This cap closes the propeller end of an underwater motor in salt water, holds the shaft seals with oil between them, and passes 600 N of inward thrust from the bearing to the tube; 1,500 are needed a year. Measured inward from its outer face, the 65 mm tube starts at 18 mm (bored 60.8 mm for 8.5 mm, then 60 mm, with six radial M3 screw holes 5 mm in), a 32 x 9 mm bearing at 23 mm with a 48.5 x 3 mm clamp ring behind it on three M3 screws on a 40 mm circle, a 24 x 5 mm lip seal at 15.5 mm, and a 26 mm face-seal cup from -4.3 to 0.7 mm, held through a 1 mm washer by a 26 x 1.2 mm retaining ring. The shaft's own 15 x 1 mm retaining ring goes on from outside, in front of the bearing, and needs 22.6 mm to pass when opened. The face takes six M4 on 58 mm and six M3 on 42 mm; oil must be filled and drained, and the motor room leak-tested, from outside.

Salt water and a metal that turns quickly point to 6061-T6, turned from both ends, drilled, tapped and hard anodised.

The thrust pulls on the clamp ring's screws and leaves through the 65 mm flange, which presses on the tube. A conical boss 8 mm high lets the face seal begin forward of the face. Between the seals the bore widens to 30 mm for oil, with two screwed ports opposite each other. A 1 mm web behind the lip seal backs it against the chamber's pressure.

The bearing seat is 8.85 mm deep, so a 9 mm ring stands 0.15 mm proud and is always clamped. Two O-ring grooves, 1.2 mm deep, squeeze a 1.5 mm cord by 20%. They lie past the tube's wide mouth, so the rings seal in the 60 mm bore, clear of the screw holes.

The leak-test way runs at 26.5 mm radius, with 0.9 mm of wall to the clamp ring's recess and about 1 mm to the O-ring grooves.

The model, in CadQuery:

```python
"""Shaft-end cap. z runs inward from the outer face round the boss; as fitted, +y points down."""

import math
import cadquery as cq

BODY_D = 65
EDGE = 0.3  # broken edges
LEAD_IN = 0.5  # chamfer on what is pushed into a seat
THREADS = {2.5: (0.45, 2.05, 2.9), 3: (0.5, 2.5, 3.4), 4: (0.7, 3.3, 4.5), 5: (0.8, 4.2, 5.5), 8: (1.25, 6.8, 9)}
DRILL_POINT = 118
TUBE_AT = 18
BORE = 60
LAND_D, LAND_L = 60.8, 8.5  # wider than an O-ring at the screw holes, so that their edges cannot nick it
RAMP = 1
SPIGOT_L = 17
SPIGOT_D = BORE - 0.04
SPIGOT_LAND_D = LAND_D - 0.1
GLAND_W, GLAND_DEPTH = 2, 1.2  # the cord is squeezed 20%
GLANDS = (10, 13.5)  # from the flange
CAP_SCREWS, CAP_SCREW_ANGLE, CAP_SCREW_IN = 6, 30, 5  # count, first angle, from the tube's end
CAP_SCREW_HOLE = (3, 3.3, 7, 8.5)  # thread, mouth, thread depth, drilled depth
BOSS_D, BOSS_TOP_D, BOSS_H = 38, 31.5, 8
FACE_HOLES = 6
GUARD_HOLES = (58, 30, 4, 4.3, 6, 8.2)
CONE_HOLES = (42, 51, 3, 3.7, 6, 7.6)
PORT_R, PORT_ANGLE, PORT_D = 26.5, 171, 5.2
PORT_DEPTH, PORT_M, PORT_THREAD = 5, 2.5, 6  # leak-test port of the motor room
PORT_WAY_D, PORT_WAY_AT = 2.5, 15.5  # its way into the motor room
SEAL_BORE = 26
CLIP_AT, CLIP_GROOVE_D, CLIP_GROOVE_W, CLIP_T = -6.5, 27.2, 1.3, 1.2  # DIN 472, 26 x 1.2
WASHER_T = 1
WASHER_AT = CLIP_AT + CLIP_T
CUP_AT = WASHER_AT + WASHER_T
CUP_L = 5
CHAMBER_BORE, CHAMBER_D, CHAMBER = 25, 30, (4, 13)  # oil chamber between the two seals
LIP_AT, LIP_D, LIP_W = 15.5, 24, 5  # lip seal 15 x 24 x 5; the chamber's pressure seats it on the web
WEB_AT, WEB_T, WEB_BORE = LIP_AT + LIP_W, 1, 22.6  # the opened shaft ring passes the web
SERVICE_M, SERVICE_D, SERVICE_DEPTH, SERVICE_THREAD = 4, 8.2, 5.3, 7
OIL_AT, OIL_ANGLE = sum(CHAMBER) / 2, 70  # drain below, filler opposite
FRONT_BEARING = (15, 32, 9, 20.4)  # 6002, takes the thrust both ways
FRONT_BEARING_AT = 23
ABUT_D = 28  # shoulder and retainer touch the outer ring only
RETAINER_AT = FRONT_BEARING_AT + FRONT_BEARING[2]
RETAINER_NIP = 0.15  # the ring stands proud of its seat by more than its width varies, so the retainer always clamps it
RECESS_AT = RETAINER_AT - RETAINER_NIP
RETAINER_RECESS = 48.7
RETAINER_HOLES = (40, 0, 3, 3.3, 6, 7.5)
RETAINER_SCREWS = 3


def outline(*corners):
    """(diameter, z) points through the corners; a third number chamfers that corner."""
    points = []
    for k, (d, z, *chamfer_size) in enumerate(corners):
        if not chamfer_size:
            points.append((d, z))
            continue
        for other in (corners[k - 1], corners[(k + 1) % len(corners)]):
            share = chamfer_size[0] / math.hypot((other[0] - d) / 2, other[1] - z)
            points.append((d + (other[0] - d) * share, z + (other[1] - z) * share))
    return points


def section(*corners):
    """Half section through (diameter, z) corners, to revolve about z."""
    return cq.Workplane("XZ").polyline([(d / 2, z) for d, z in outline(*corners)]).close()


def band(inside, outside, z, length):
    """Half section of a plain ring or groove."""
    return section((inside, z), (outside, z), (outside, z + length), (inside, z + length))


def point_length(d):
    return d / 2 / math.tan(math.radians(DRILL_POINT / 2))


def tapped_hole(m, mouth, thread, drilled):
    """A blind tapped hole from z = 0 downward, with its chamfer and the drill's point."""
    core = THREADS[m][1]
    return section((0, 0.1), (mouth + 0.2, 0.1), (m, (m - mouth) / 2), (m, -thread), (core, -thread), (core, -drilled), (0, -drilled - point_length(core))).revolve()


def circle_of(hole, d, angle, count, z=0):
    """Copies of a hole on a circle at height z, each turned so that its x points outward."""
    return (
        cq.Workplane("XY", origin=(0, 0, z))
        .polarArray(d / 2, angle, 360, count)
        .eachpoint(lambda place: hole.val().moved(place), True)
    )


def facing_out(hole):
    """A hole turned from looking along +z to looking along +x."""
    return hole.rotate((0, 0, 0), (0, 1, 0), 90)


def spigot(flange, way):
    """Corners of a cap's spigot, from the flange's rim to the free end."""
    land = LAND_L - EDGE
    return [(BODY_D, flange, EDGE), (SPIGOT_LAND_D, flange), (SPIGOT_LAND_D, flange + way * land), (SPIGOT_D, flange + way * (land + RAMP)), (SPIGOT_D, flange + way * SPIGOT_L, LEAD_IN)]


def glands(flange, way):
    """Where a spigot's two O-ring grooves begin, along +z."""
    return [min(flange + way * at, flange + way * (at + GLAND_W)) for at in GLANDS]


CAP_END = TUBE_AT + SPIGOT_L
CAP_FACE = [(BOSS_TOP_D, -BOSS_H), (BOSS_D, 0), (BODY_D, 0, 0.2)]
CAP_REAR_BORE = [(RETAINER_RECESS, CAP_END, EDGE), (RETAINER_RECESS, RECESS_AT), (FRONT_BEARING[1], RECESS_AT, LEAD_IN), (FRONT_BEARING[1], FRONT_BEARING_AT),
                 (ABUT_D, FRONT_BEARING_AT), (ABUT_D, WEB_AT + WEB_T), (WEB_BORE, WEB_AT + WEB_T)]
CAP_FRONT_BORE = [(WEB_BORE, WEB_AT), (LIP_D, WEB_AT), (LIP_D, LIP_AT), (CHAMBER_BORE, LIP_AT - RAMP), (CHAMBER_BORE, CUP_AT + CUP_L), (SEAL_BORE, CUP_AT + CUP_L), (SEAL_BORE, -BOSS_H, 0.25)]
OIL_WAY = (BODY_D - CHAMBER_D) / 2 + 1


def service_port(thread, through):
    """A counterbored, tapped way from z = 0 downward."""
    core, tapped = THREADS[SERVICE_M][1], SERVICE_DEPTH + thread
    return section((0, EDGE), (SERVICE_D, EDGE), (SERVICE_D, -SERVICE_DEPTH), (SERVICE_M, -SERVICE_DEPTH), (SERVICE_M, -tapped), (core, -tapped), (core, -through), (0, -through)).revolve()


def port():
    core, tapped = THREADS[PORT_M][1], PORT_DEPTH + PORT_THREAD
    neck = PORT_WAY_AT - point_length(PORT_WAY_D - core)
    return section((0, 0), (PORT_D, 0), (PORT_D, PORT_DEPTH), (PORT_M, PORT_DEPTH), (PORT_M, tapped), (core, tapped), (core, neck),
                   (PORT_WAY_D, PORT_WAY_AT), (PORT_WAY_D, CAP_END), (0, CAP_END)).revolve()


cap = section(*CAP_FACE, *spigot(TUBE_AT, 1), *CAP_REAR_BORE, *CAP_FRONT_BORE).revolve()
for z in glands(TUBE_AT, 1):
    cap = cap.cut(band(BORE - 2 * GLAND_DEPTH, BODY_D, z, GLAND_W).revolve())
cap = cap.cut(band(0, CLIP_GROOVE_D, CLIP_AT, CLIP_GROOVE_W).revolve())
cap = cap.cut(band(0, CHAMBER_D, CHAMBER[0], CHAMBER[1] - CHAMBER[0]).revolve())
for holes in (GUARD_HOLES, CONE_HOLES):
    face_hole = tapped_hole(*holes[2:]).rotate((0, 0, 0), (1, 0, 0), 180)
    cap = cap.cut(circle_of(face_hole, holes[0], holes[1], FACE_HOLES))
cap = cap.cut(circle_of(tapped_hole(*RETAINER_HOLES[2:]), RETAINER_HOLES[0], RETAINER_HOLES[1], RETAINER_SCREWS, RECESS_AT))
cap = cap.cut(circle_of(facing_out(tapped_hole(*CAP_SCREW_HOLE)), SPIGOT_LAND_D, CAP_SCREW_ANGLE, CAP_SCREWS, TUBE_AT + CAP_SCREW_IN))
cap = cap.cut(port().translate((PORT_R, 0, 0)).rotate((0, 0, 0), (0, 0, 1), PORT_ANGLE))
cap = cap.cut(circle_of(facing_out(service_port(SERVICE_THREAD, OIL_WAY)), BODY_D, OIL_ANGLE, 2, OIL_AT))

result = cap
```
